On a helicopter's 10 mm mast, the rotor's lift (up to 300 N) has to pass from the top end of a freewheel sleeve into the mast bearing above it, and the same piece must keep the main gear from climbing. Measured up from the sleeve's end, which is 14 mm across, the bearing's face is at 1.4 mm; its inner ring is 12.9 mm across, and everything outside that stands still. The gear's bronze bush has a 22 mm flange whose top lies 0.1 mm below the sleeve's end, and it turns against this piece when the rotor overruns the engine; yearly need, 20.

The piece turns with the mast, so above it may touch only the bearing's inner ring, while below it must cover the bush's flange. A plain washer can't do both. I give it a 22 mm flange, 1 mm thick, and on top a boss 12.6 mm across and 0.4 mm high. The boss meets the inner ring alone and holds the flange 0.4 mm off the fixed parts.

Lift presses on the boss with 300/45 = 7 MPa, which is little. Steel is chosen as the partner for the bronze flange, and because so thin a flange must stay flat. The bore is 10.1 mm, to slip over the mast. It is turned from both ends in a collet.

The model, in build123d:

```python
"""Gear washer. Leads the lift from the freewheel's sleeve into the lower mast bearing, and holds the gear down."""

from build123d import *

END_PLAY = 0.1
GEAR_Z = 467
FREEWHEEL_L = 16
GEAR_BUSH = (1, 2)
THRUST_D = 22
HUB_FLANGE = 4.5
GEAR_BLOCK_Z = 485
MAST_D = 10


def steps(*pairs):
    """Points of a stepped contour from (diameter, from, to) lengths."""
    return [(d / 2, z) for d, start, end in pairs for z in (start, end)]


def turned(section, mode=Mode.ADD):
    with BuildSketch(Plane.XZ) as half:
        Polygon(*section, align=None)
    revolve(half.sketch, Axis.Z, mode=mode)


GEAR_HUB_L = FREEWHEEL_L + 2 * GEAR_BUSH[1]
GEAR_HUB_Z = GEAR_Z - HUB_FLANGE
SLEEVE_TOP = GEAR_HUB_Z + GEAR_HUB_L + GEAR_BUSH[0] + END_PLAY
GEAR_WASHER_SECTION = steps((THRUST_D, 0, 1), (12.6, 1, GEAR_BLOCK_Z - SLEEVE_TOP), (MAST_D + 0.1, GEAR_BLOCK_Z - SLEEVE_TOP, 0))

with BuildPart() as washer:
    turned(GEAR_WASHER_SECTION)

result = washer.part
```
